A survey quadcopter carries a helical satellite antenna on its plastic roof. This part lifts it clear of the roof. The datum is the centre of the roof's flat seat.

- Seat: a recess of 34.6 × 52.6 mm with 9 mm corners. The roof is 2.3 mm thick there, with a 20 mm hole in the middle and holes for M3 screws from below, 17 mm either side along the length.
- Antenna: 28 mm across, 45 mm tall, 19 g, with a 6 mm threaded stud 17 mm long. Its nut is 10 mm across flats, and it brings its own sealing ring.
- Lift the antenna's base at least 15 mm. Its right-angle plug must still turn under the roof: the top of the lead's sleeve lies 4.8 mm below the stud's end.
- No rain may enter round the base.
- Load: 2 N in a 10 g landing. Full sun.
- 150 a year.

The plug sets the height. For the lead to leave beneath a 2.3 mm roof, the stud may end at most 2.5 mm above the seat, so the pedestal can't exceed 19.5 mm. I make it 18 mm, comfortably above the 15 mm asked for.

With 2 N to carry, printed ASA is ample, and it lasts in the sun without a mould. The 34 × 52 mm foot fills the roof's recess, then tapers to a 29 mm round top that matches the antenna.

A 20 mm bore continues the roof's hole and leaves room for a socket on the nut. Above it a 2.4 mm seat, with a 6.5 mm hole, takes the stud. M3 threads don't last in plastic, so two 4 mm holes in the foot take melted-in inserts.

A groove 1 mm deep runs round the underside, outside screws and bore. A 1.5 mm foam ring in it is squeezed by a third and keeps the rain out.

CAD program (CadQuery, mm):

```python
"""Pedestal."""

import cadquery as cq

SIDES = (1, -1)
INSERT_DEPTH = 5.5
PEDESTAL_W = 34
PEDESTAL_L = 52
PEDESTAL_H = 18
PEDESTAL_SCREW = 17
HELIX_D = 28
SMA_HOLE = 6.5
SEAT_T = 2.4
GASKET_W = 2
GASKET_DEPTH = 1
GASKET_RIM = 1
GASKET_ROOM = 0.2
PEDESTAL_BORE = 20
PEDESTAL_SCREWS = [(0, s * PEDESTAL_SCREW) for s in SIDES]
PEDESTAL_FOOT = (PEDESTAL_W, PEDESTAL_L, 9)


def rounded_rect(width, length, r):
    return cq.Sketch().rect(width, length).vertices().fillet(r).reset()


def gasket_ring(foot, room=0):
    """A ring just inside the edge of a foot, round its screws and its lead."""
    width, length, r = foot
    outer, inner = (
        cq.Workplane("XY")
        .placeSketch(rounded_rect(width - 2 * inset, length - 2 * inset, max(r, 4.5) - inset))
        .extrude(GASKET_DEPTH)
        for inset in (GASKET_RIM + GASKET_ROOM - room, GASKET_RIM + GASKET_ROOM + GASKET_W + room)
    )
    return outer.cut(inner)


groove = gasket_ring(PEDESTAL_FOOT, GASKET_ROOM)
foot = rounded_rect(*PEDESTAL_FOOT)
top = rounded_rect(HELIX_D + 1, HELIX_D + 1, HELIX_D / 2)
body = (
    cq.Workplane("XY", origin=(0, 0, 1))
    .placeSketch(foot, top.moved(cq.Location(cq.Vector(0, 0, PEDESTAL_H - 1))))
    .loft(ruled=True)
)
pedestal = (
    cq.Workplane("XY")
    .placeSketch(foot)
    .extrude(1)
    .union(body)
    .cut(groove)
    .cut(cq.Workplane("XY").circle(PEDESTAL_BORE / 2).extrude(PEDESTAL_H - SEAT_T))
    .cut(cq.Workplane("XY").circle(SMA_HOLE / 2).extrude(PEDESTAL_H))
    .cut(cq.Workplane("XY").pushPoints(PEDESTAL_SCREWS).circle(2).extrude(INSERT_DEPTH + 1))
)

result = pedestal
```
